- Throws down the latch flap of an outdoor fuse when the fuse link melts. It may wait, fully wound, for many years.
- Datum: the flap's 6 mm shaft; x forward, z up, flap raised.
- Room: 20 mm along the shaft between the flap's sides. The flap's floor is 9 mm below the axis.
- One end must press down on that floor, forward of the shaft.
- The other end is held by a fixed bridge above, whose underside is at z = 10 and top at about z = 19. It may be drilled.
- Torque: 0.45 to 0.65 Nm with the flap raised, because the link may not be overloaded. At least 0.1 Nm must remain after the flap has turned 90 degrees.
- 20,000 a year, each exposed to rain.

To keep some torque after 90 degrees, the spring must be wound well beyond that when raised, which means many turns of thin wire. The spring is of stainless 301 spring wire of 1.8 mm. Fitted with the flap raised, as drawn, it has a 15 mm mean diameter and about 8.25 turns. It must be coiled 130 degrees slacker, to about 7.9 turns of 15.7 mm mean diameter, with the forward leg pointing 130 degrees further down. Coiled as drawn, it would give no torque with the flap raised. Its rate is 185,000 × 1.8⁴ / (64 × 15 × 8.25) = 245 Nmm per radian. Wound by 130 degrees it gives 0.55 Nm, and with 40 degrees left, 0.17 Nm. The bending stress is about 970 MPa before the allowance for curvature, which hard-drawn spring wire stands.

The coil is 18.3 mm long, so it fits between the flap's sides, and its outside clears the floor by 0.6 mm with the flap raised and, as the coil opens, by 0.4 mm with the flap down. The 2 mm pitch leaves the turns slightly open, so they do not rub.

Both legs are straight. One runs 23 mm forward along the flap's floor. The other rises 19 mm into a hole through the bridge, so it needs no hook or screw.

CAD program (CadQuery, mm):

```python
"""Flipper spring, drawn as fitted with the flap raised: already wound by 130 degrees, not as coiled."""

from math import cos, radians, sin
import cadquery as cq


def polar(r, angle, start=(0, 0)):
    return start[0] + r * cos(radians(angle)), start[1] + r * sin(radians(angle))


FLIPPER_T = 2
FLIPPER_Z = -10
COIL_R = 7.5
COIL_WIRE = 1.8
COIL_PITCH = 2
COIL_TURNS = 8
COIL_LEGS = (-1.5, 90)
LEG_TOP = 19


def coil_legs():
    """Root and tip of the torsion spring's two legs, and the angle that is wound between them."""
    wound = 360 * COIL_TURNS + 180 + COIL_LEGS[0] - COIL_LEGS[1]
    levels = (FLIPPER_Z + (FLIPPER_T + COIL_WIRE) / 2, LEG_TOP)
    legs = []
    for side, angle, level in zip((-1, 1), COIL_LEGS, levels):
        root, y = polar(COIL_R, angle + 90 * side), side * COIL_PITCH * wound / 720
        tip = polar((level - root[1]) / sin(radians(angle)), angle, root)
        legs.append([cq.Vector(x, y, z) for x, z in (root, tip)])
    return *legs, wound


first, last, _ = coil_legs()
start = cq.Plane(origin=(0, first[0].y, 0), xDir=(first[0].x, 0, first[0].z), normal=(0, 1, 0))
coil = cq.Wire.makeHelix(COIL_PITCH, last[0].y - first[0].y, COIL_R).moved(cq.Location(start))
wire = cq.Wire.assembleEdges(
    [cq.Edge.makeLine(first[1], first[0]), *coil.Edges(), cq.Edge.makeLine(last[0], last[1])]
)
spring = (
    cq.Workplane(cq.Plane(origin=first[1], normal=first[0] - first[1]))
    .circle(COIL_WIRE / 2)
    .sweep(cq.Workplane(obj=wire), transition="transformed")
)

result = spring
```
